A stabilised camera hangs under a drone on four soft dampers. This part is the fixed upper side of that suspension. Datum: its centre; mm.
- It is screwed up to four M3 posts at (±14, ±25).
- Rubber dampers at (±33, ±37) snap into 8 mm holes. Their grooves are 1.5 wide.
- Four catch posts, M3, hang from it at (±18, ±37) and hold the camera if a damper tears.
- Three camera cables with slack bends pass down through the middle, at x -15, 0 and 15, between y 0 and -16. They must not rub.
- The camera unit weighs 280 g, and a hard landing brings 10 g.
- Salt spray; 120 a year.

The dampers' grooves fix the thickness at 1.5 mm, and every interface is a hole, so this is flat 6061 sheet, cut on the laser, tumbled and anodised.

The plate is a frame round an opening of 42 x 40 mm. That leaves 6 mm from the outer cables' centres to the sides and 4 mm from the bends at y -16 to the edge, and it saves weight. Along the front and back edges a bar 15 mm wide with round ends runs out to the dampers, so each 8 mm hole keeps 3.5 mm of metal round it.

In a 10 g landing each damper pulls with about 7 N. Taken 19 mm out from the fixed post, over the 21 mm of width left beside its hole, that is 17 MPa, under a tenth of the yield. Tumbling rounds the edges of the damper holes, which would otherwise cut the silicone.

The model, in OpenSCAD:

```openscad
// Hanger plate.

$fn = 96;

M3_CLEAR = 3.4;

SHEET_T = 1.5;
DAMPER_HOLE = 8;
DAMPER_X = 33;
DAMPER_Y = 37;
CATCH_X = 18;
EAR_W = 15;
DAMPERS = four(DAMPER_X, DAMPER_Y);
CATCHES = four(CATCH_X, DAMPER_Y);
HANGER_POSTS = four(14, 25);

function four(x, y, cx = 0, cy = 0) =
    [[cx + x, cy + y], [cx - x, cy + y], [cx - x, cy - y], [cx + x, cy - y]];

module rounded_rect(w, h, r) {
    offset(r = r)
        square([w - 2 * r, h - 2 * r], center = true);
}

module slot(centers, w) {
    hull()
        for (x = [-centers / 2, centers / 2])
            translate([x, 0])
                circle(d = w);
}

module holes(points, d) {
    for (p = points)
        translate(p)
            circle(d = d);
}

linear_extrude(height = SHEET_T)
    difference() {
        union() {
            rounded_rect(56, 2 * DAMPER_Y, 3);
            for (y = [DAMPER_Y, -DAMPER_Y])
                translate([0, y])
                    slot(2 * DAMPER_X, EAR_W);
        }
        rounded_rect(42, 40, 4);
        holes(DAMPERS, DAMPER_HOLE);
        holes(concat(HANGER_POSTS, CATCHES), M3_CLEAR);
    }
```
